One pulley is to serve three places in a mower's cutter drive, which makes 900 a year. It runs a matched pair of narrow V-belts (3V, 9 × 8 mm) at up to 3,600 rpm, all stages 1:1.

Take the pulley's outer face as datum. In the tightest place a hull wall stands 3 mm outside it, and a bearing's inner ring, 33.7 mm across, ends 18.4 mm inside it. Behind the rim a brake arm passes 25.6 mm inside it, less up to 0.4 mm of end play. The belts' middles must lie 6.85 and 17.15 mm inside it. A belt shelf leaves a radius of 48 mm round the shaft.

The shaft is 25 mm with a key 8 × 7 × 18 mm, flush with the outer face. Steady torque is 10 N m and the peak 17.5. One of the three also takes a wedge-shaped brake shoe in its inner groove. Dust and damp.

The second belt has to run over the end of the bearing. A solid pulley wide enough for both grooves would hit the ring, so the hub stops at 18 mm and the rim carries on to 24, at least 1.2 mm short of the brake arm. The 44 mm recess this leaves clears the 33.7 mm ring all round.

The outside is 90 mm, 3 mm inside the shelf's limit. The grooves are 8.9 mm wide, 10 deep and 36°, with their middles 10.3 apart to ISO 5290, so the pair shares the load.

It is turned from C45 bar. Both grooves, recess and bore are cut in one chucking, so the belts run true to the shaft. A broached keyway takes the torque. An M5 set screw presses on the key from the floor of the outer groove, where it lies below the belt. That floor is only 2.4 mm wide, so the 5 mm hole also cuts into both flanks, up to 2 mm above the belt's underside. Its edges there must be rounded smooth, or they will fray the belt. The finish is blackened.

The model, in build123d:

```python
"""Twin pulley."""

import math
from build123d import *

AFT = (1, 0, 0)
BASED = (Align.CENTER, Align.CENTER, Align.MIN)
EDGE = 0.5  # chamfer on turned edges
SHAFT_D = 25
KEY_W = 8
KEYWAY_TOP = 15.8
PULLEY_D = 90
PULLEY_W = 18
GROOVE_ANGLE = 36
NARROW_GROOVE = (8.9, 10)
GROOVE_PITCH = 10.3
TWIN_W, TWIN_RECESS_D, TWIN_SCREW = 24, 44, 5  # a twin pulley's rim overhangs its hub, and the rotor bearing's inner ring
PAIR = (GROOVE_PITCH / 2, -GROOVE_PITCH / 2)  # from the rim's middle toward the outer face: the outer groove, then the inner


def outline(*corners, on=Plane.XZ):
    """A flat face through corners (u, v) or (u, v, radius)."""
    points, edges, ends = [Vector(*c[:2]) for c in corners], [], []
    for k, (corner, here) in enumerate(zip(corners, points)):
        back, ahead = (points[k - 1] - here).normalized(), (points[(k + 1) % len(points)] - here).normalized()
        radius, half = (corner[2] if len(corner) > 2 else 0), math.acos(max(-1, min(1, back.dot(ahead)))) / 2
        ends.append((here + back * (radius / math.tan(half)), here + ahead * (radius / math.tan(half))))
        if radius:
            edges.append(Edge.make_three_point_arc(ends[-1][0], here + (back + ahead).normalized() * (radius / math.sin(half) - radius), ends[-1][1]))
    edges += [Edge.make_line(a[1], b[0]) for a, b in zip(ends, ends[1:] + ends[:1]) if (a[1] - b[0]).length > 1e-6]
    face = Face(Wire.combine(edges)[0])
    return on * (face if face.normal_at().Z > 0 else -face)


def chamfered(profile):
    """A turned profile of (diameter, z) or (diameter, z, chamfer), with its chamfers written out."""
    points = []
    for k, (d, z, *size) in enumerate(profile):
        for near in (profile[k - 1], profile[(k + 1) % len(profile)]) if size else ():
            way = Vector((near[0] - d) / 2, near[1] - z).normalized() * size[0]
            points.append((d + 2 * way.X, z + way.Y))
        points += [] if size else [(d, z)]
    return points


def half_section(profile):
    """The sketch that is revolved about z."""
    return outline(*[(d / 2, z) for d, z in chamfered(profile)])


def facing(point, way, turn=0):
    """A place whose z points along way."""
    way = Vector(way).normalized()
    across = Vector(0, 1, 0) if abs(way.X) > 1e-9 else Vector(1, 0, 0)
    return Location(Plane(point, x_dir=(across - way * way.dot(across)).normalized(), z_dir=way)) * Location((0, 0, 0), (0, 0, turn))


def hub_keyway():
    """The sketch of a DIN 6885 keyway in a 25 bore, toward +x."""
    return outline((0, -KEY_W / 2), (KEYWAY_TOP, -KEY_W / 2), (KEYWAY_TOP, KEY_W / 2), (0, KEY_W / 2), on=Plane.XY)


FLANK = math.tan(math.radians(GROOVE_ANGLE / 2))
TWIN_GROOVES = [TWIN_W / 2 - offset for offset in PAIR]
TWIN_PULLEY = [(SHAFT_D, 0, EDGE), (PULLEY_D, 0, EDGE), (PULLEY_D, TWIN_W, EDGE), (TWIN_RECESS_D, TWIN_W, EDGE), (TWIN_RECESS_D, PULLEY_W),
               (SHAFT_D, PULLEY_W, EDGE)]


def vee_groove(z, size):
    """A groove for a V-belt."""
    wide, deep = size
    floor, narrow = PULLEY_D - 2 * deep, wide / 2 - deep * FLANK
    return half_section([(PULLEY_D, z - wide / 2), (PULLEY_D, z + wide / 2), (floor, z + narrow), (floor, z - narrow)])


with BuildPart() as pulley:
    revolve(half_section(TWIN_PULLEY), Axis.Z)
    for z in TWIN_GROOVES:
        revolve(vee_groove(z, NARROW_GROOVE), Axis.Z, mode=Mode.SUBTRACT)
    extrude(hub_keyway(), PULLEY_W, mode=Mode.SUBTRACT)
    with Locations(facing((0, 0, TWIN_GROOVES[0]), AFT)):  # M5 set screw over the key
        Cylinder(TWIN_SCREW / 2, PULLEY_D / 2, align=BASED, mode=Mode.SUBTRACT)

result = pulley.part
```
